This is the link between shoulder and elbow on the left side of a hand-posed toy robot, 200,000 a year. Taking the shoulder's centre as datum, the chest holds a spherical socket of 7.8 mm bore, with a 6.5 mm mouth and a flat outer face 3 mm outboard, in which the arm turns full circle, swings 18° in and out, and is braked by a 5 × 1.5 mm O-ring. The elbow axis runs parallel to the shoulder's outward axis, 11.7 mm below it; there a 4.2 mm pin crosses a 4.8 mm wide slot in the forearm, centred about 8.4 mm outboard, with 3.75 mm of radius free round the pin, a 4.5 × 1.2 mm O-ring in its outer wall that presses on the link's side and brakes it, and sloping ends that must stop the link at 55° each way, and the whole arm has to survive a 90 N pull.

A ball fits the socket's two motions, and a flat eye fits the forearm's slot, so one nylon moulding carries both. PA6 is tough enough for a child's pull and runs well on other plastics.

The ball is 7.6 mm, with a groove that leaves the 1.5 mm ring 1.2 mm of room, a 20% squeeze. The stem is 4.5 mm with a 0.6 mm blend into the ball. Where it enters the shoulder, 3.84 mm from the ball's centre, 90 N gives 90 × 3.84/8.95 = 39 MPa in bending. Moist PA6 yields at about 45 MPa, but the corner there has no blend and is stressed higher, so moulded arms must be pulled with 90 N before release. The shoulder's inner face is a shallow cone that lands on the socket's face at full swing, so a harder push pulls the stem instead of bending it.

The eye is 7 mm across and 4.6 mm thick, with a bore of about 4.45 mm. Above it a 3.4 mm wide tongue meets the slot's ends. Shoulder and shank are cored from behind, and the ball from its end, to avoid thick nylon that would sink.

The part in FreeCAD (millimetres):

```python
"""Left upper arm."""

import math
import FreeCAD as App
import Part
from FreeCAD import Vector

SHOULDER_X = 16
ARM_OFFSET = 8.4
UPPER_ARM = 11.7
DRAFT = 1
FIT = 0.2
SHOULDER_RING = (5, 1.5)
RING_ROOM = 0.8
RING_WIDTH = 1.3
SIDE_X = 17.4
SHOULDER_BALL, SHOULDER_STEM, SHOULDER_SWING, STEM_FILLET = 7.6, 4.5, 18, 0.6  # 90 N on a hanging arm gives 39 MPa in the stem
SHOULDER_RING_X, SHOULDER_END, SHOULDER_CORE = -0.8, -3, (2.2, 1)  # the ring's groove, the ball's flat end and its core, from the centre
INSERT_PROUD = 1.6
ARM_BALL_R, ARM_BALL_X, ARM_CAP = 5.2, 6.8, (2.6, 0.2)
ARM_SHANK = [(3.1, -2), (3.15, -5), (3, -6.1), (2.5, -6.7)]
ARM_CORE_D, SHANK_CORE_D = 4.8, 2.6  # cored from behind
TONGUE_W, TONGUE_NECK, ELBOW_EYE = 4.6, 3.4, 7
ELBOW_PIN = 4.2


def post(at, d, z0, z1, draft=DRAFT):
    """A round boss or core pin: d across at its tip z0, and wider by the draft toward its root z1."""
    grow = abs(z1 - z0) * math.tan(math.radians(draft))
    return Part.makeCone(d / 2, d / 2 + grow, abs(z1 - z0), Vector(*at, z0), Vector(0, 0, z1 - z0))


def pad(x0, x1, y0, y1, z0, z1, draft=DRAFT):
    """A block or core with its corners at z0 as given, drawn in by the draft toward z1."""
    shrink = abs(z1 - z0) * math.tan(math.radians(draft))
    wires = []
    for s, z in ((0, z0), (shrink, z1)):
        corners = [Vector(x0 + s, y0 + s, z), Vector(x1 - s, y0 + s, z), Vector(x1 - s, y1 - s, z), Vector(x0 + s, y1 - s, z)]
        wires.append(Part.makePolygon(corners + corners[:1]))
    return Part.makeLoft(wires, True, True)


TURNING = {"X": Vector(1, 0, 0), "Y": Vector(0, 1, 0)}


def profile_point(radius, along, axis):
    return TURNING[axis] * along + Vector(0, 0, -radius)


def turned(points, axis):
    """A solid of revolution from (radius, place along the axis) points, about X or Y."""
    corners = [profile_point(r, along, axis) for r, along in points]
    face = Part.Face(Part.makePolygon(corners + corners[:1]))
    return face.revolve(Vector(0, 0, 0), TURNING[axis], 360)


def ball_stud(d, stem_d, end, axis):
    """A ball at the origin, blended into a stem that runs along the axis to end."""
    r, stem = d / 2, stem_d / 2
    cx = stem + STEM_FILLET
    cy = math.sqrt((r + STEM_FILLET) ** 2 - cx ** 2)
    scale = r / (r + STEM_FILLET)
    # middle of the blend, halfway between the ball's and the stem's tangent points
    angle = (math.pi + math.atan2(cy, cx) + math.pi) / 2
    mid = (cx + STEM_FILLET * math.cos(angle), cy + STEM_FILLET * math.sin(angle))

    bottom = profile_point(0, -r, axis)
    touch = profile_point(cx * scale, cy * scale, axis)
    stem_start = profile_point(stem, cy, axis)
    outline = Part.makePolygon([stem_start, profile_point(stem, end, axis), profile_point(0, end, axis), bottom])
    wire = Part.Wire([
        Part.Arc(bottom, profile_point(r, 0, axis), touch).toShape(),
        Part.Arc(touch, profile_point(*mid, axis), stem_start).toShape(),
        *outline.Edges,
    ])
    return Part.Face(wire).revolve(Vector(0, 0, 0), TURNING[axis], 360)


def elbow_bore():
    r = (ELBOW_PIN + FIT) / 2
    return turned([(0, 0), (r - 0.05, 0), (r + 0.15, 22), (0, 22)], "X").translated(Vector(0, -UPPER_ARM, 0))


def arm_cores():
    return [post((ARM_BALL_X + 1, 0), ARM_CORE_D - 0.3, 2.6, -6), post((ARM_OFFSET, ARM_SHANK[1][1] + 0.1), SHANK_CORE_D - 0.2, 1.4, -6)]


def shoulder_core():
    d, end = SHOULDER_CORE
    return turned([(0, end), (d / 2 - 0.1, end), (d / 2 + 0.1, -14), (0, -14)], "X")


def shoulder_groove():
    """Round the ball, for its friction ring."""
    cord, x = SHOULDER_RING[1], SHOULDER_RING_X
    floor, half = math.sqrt(((SHOULDER_BALL + FIT) / 2) ** 2 - x ** 2) - RING_ROOM * cord, RING_WIDTH * cord / 2
    return turned([(floor, x - half + 0.25), (floor + 0.25, x - half), (5, x - half - 0.1), (5, x + half + 0.1), (floor + 0.25, x + half), (floor, x + half - 0.25)], "X")


def make_left_upper_arm():
    """Origin at the centre of the shoulder ball, X outward, Y up, Z to the front."""
    slope, face = math.tan(math.radians(SHOULDER_SWING - 1)), (SIDE_X + INSERT_PROUD - SHOULDER_X) / math.cos(math.radians(SHOULDER_SWING))
    half = TONGUE_W / 2

    x = ARM_OFFSET - half - 1
    eye, neck, top = ELBOW_EYE / 2, TONGUE_NECK / 2, ARM_SHANK[1][1]
    meet = -UPPER_ARM + math.sqrt(eye ** 2 - neck ** 2)
    front, back = Vector(x, meet, neck), Vector(x, meet, -neck)
    sides = Part.makePolygon([back, Vector(x, top, -neck), Vector(x, top, neck), front])
    outline = Part.Wire([Part.Arc(front, Vector(x, -UPPER_ARM - eye, 0), back).toShape(), *sides.Edges])
    tongue = Part.Face(outline).extrude(Vector(2 * (half + 1), 0, 0))
    cheeks = pad(ARM_OFFSET - half, ARM_OFFSET + half, -20, 0, 0, 5, 0.5)
    tongue = tongue.common(cheeks.fuse(cheeks.mirror(Vector(0, 0, 0), Vector(0, 0, 1))))

    arm = Part.makeSphere(ARM_BALL_R)
    arm.Placement = App.Placement(Vector(ARM_BALL_X, 0, 0), App.Rotation(Vector(0, 1, 0), 90))
    arm = arm.common(turned([(0, face), (8, face + 8 * slope), (8, 15), (0, 15)], "X"))  # lands on the socket's face at full swing, and the stem is pulled, not bent
    end = ARM_BALL_X + ARM_BALL_R + ARM_CAP[1]
    cap = turned([(0, ARM_BALL_X), (ARM_CAP[0] + 0.6, ARM_BALL_X), (ARM_CAP[0], end - 0.4), (ARM_CAP[0] - 0.5, end - 0.1), (0, end)], "X")
    stud = ball_stud(SHOULDER_BALL, SHOULDER_STEM, ARM_BALL_X - 1, "X")
    shank = turned([(0, ARM_SHANK[0][1]), *ARM_SHANK, (0, ARM_SHANK[-1][1] - 0.1)], "Y").translated(Vector(ARM_OFFSET, 0, 0))
    for piece in (cap, stud, shank, tongue):
        arm = arm.fuse(piece)
    arm = arm.removeSplitter()

    for tool in (elbow_bore(), *arm_cores(), shoulder_core(), shoulder_groove()):
        arm = arm.cut(tool)
    return arm.cut(Part.makeBox(10, 20, 20, Vector(SHOULDER_END - 10, -10, -10)))


result = make_left_upper_arm()
Part.show(result)
```
